Cone force in a soil probe has to travel up a tube with a Ø5 bore, 610 mm long, to a piston. Below, the force comes from a flat hexagon head, 6 mm across flats; 631.8 mm above that face is the flat floor of the piston's Ø5 seat. The part between them is pushed with up to 1,112 N, moves a few millimetres, and must drop in or out freely when the probe is taken apart. Some damp can reach it. 500 a year are required.

Nothing needs to be fastened here: the part is only ever pushed, so a plain loose bar will do. Centreless-ground 303 stainless at Ø4.76 is a stock size, resists damp and leaves 0.24 mm in the tube.

Standing free, it would buckle at about 120 N (π² x 193,000 x 25.2 / 632²). The tube's wall holds it after a slight bow, so the small clearance matters more than the bar's own stiffness.

It is cut to 631.8 mm, with both ends faced square so that the load stays central. A 0.5 mm chamfer helps the ends into the tube and the piston's seat. It leaves a face of 11.1 mm², and 1,112 N on that is 100 MPa, within the yield of 303. Along the bar the stress is 62 MPa.

The model, in CadQuery:

```python
"""Inner rod."""

import cadquery as cq

EDGE = 0.5  # usual chamfer
INNER_D, INNER_L = 4.76, 631.8

result = (
    cq.Workplane("XY")
    .circle(INNER_D / 2)
    .extrude(INNER_L)
    .edges("%CIRCLE")
    .chamfer(EDGE)
)
```
